- Two of these a year, one at each side of a 98 kg combat robot's tail.
- Job: limit how far the nose rises under hard acceleration, and catch the robot when a missed throw rears it back.
- Datum: outer face of the rear wall, and the floor.
- Rear wall: 2 mm steel, its lower edge near the floor plate, whose underside is at 33.5 mm. A 4 mm bulkhead stands behind the wall in line with the skid.
- Wheel axle: 190 mm ahead of the wall. Front rollers: 516 mm ahead of the axle. Nose tips: 621 mm ahead of the axle.
- The nose may rise 16 mm at most.
- The skid must stay off a flat floor until the tyres, which sink 1 mm under load, have worn by 2 mm of radius.
- Load: up to 14 kN upward on each, estimated.
- A tail board begins 170 mm above the floor.

Nose rise and tyre wear pull the heel height in opposite directions. With the heel 77 mm behind the wall it is 267 mm behind the axle. A 6 mm gap lets the nose rise 6 × 621 / 267 = 14 mm. Tyres worn by 2 mm and squashed by 1 mm lower the heel by 3 × 783 / 516 = 4.6 mm, so it still clears.

The skid is one triangle of 6 mm S355, laser-cut and welded on edge to the wall, in line with the bulkhead. Its root is 81.5 mm tall, from the floor plate's underside up to 115 mm, well under the tail board. The heel is a 15 mm radius, so it rolls and slides instead of digging in.

The plate is solid. A 30 mm hole, 26 mm behind the wall and 58 mm above the floor, would save a little weight, 33 g, but leave a strip only 8.4 mm wide between itself and the sloping top edge. The heel's load would act 59 mm from the middle of the strip under the hole, and the two strips would be 41 mm apart, so the upper one would be pressed with 14 kN × 59 / 41 = 20 kN. On 50 mm² that is 400 MPa, over the yield stress of 355 MPa. The worst section of the solid plate, square across its taper, takes 14 kN × 63 mm on 3,760 mm³ and 7.4 kN of thrust on 368 mm², together 255 MPa, 72% of the yield stress.

The part in build123d (millimetres):

```python
"""Rear skid. Stands on the rear wall, in line with a bulkhead.

Drawn from the side: x runs rearward, with the wall's outer face at x = 410, and y runs up from the floor.
"""

import math
from build123d import *

def sin(degrees):
    return math.sin(math.radians(degrees))


def cos(degrees):
    return math.cos(math.radians(degrees))


def polar(radius, degrees, centre=(0, 0)):
    return centre[0] + radius * cos(degrees), centre[1] + radius * sin(degrees)


SKIN = 2.5
THICK = 6
POD_L = 410
BASE_Z = 36
BASE_T = SKIN
UNDER = BASE_Z - BASE_T
SKID_HEEL_Y, SKID_R, SKID_GAP, SKID_TOP = 487, 15, 6, 115  # the skids keep the nose down in a charge, and clear the floor on loaded, worn tyres


def outline(*points, mode=Mode.ADD):
    """A closed polygon, either way round."""
    area = sum(a[0] * b[1] - b[0] * a[1] for a, b in zip(points, points[1:] + points[:1]))
    Polygon(*(points if area > 0 else points[::-1]), align=None, mode=mode)


heel = (SKID_HEEL_Y, SKID_GAP + SKID_R)
with BuildPart() as skid:
    with BuildSketch():
        outline((POD_L, SKID_TOP), (POD_L, UNDER), polar(SKID_R, 250, heel), polar(SKID_R, 46, heel))
        with Locations(heel):
            Circle(SKID_R)
    extrude(amount=THICK)

result = skid.part
```
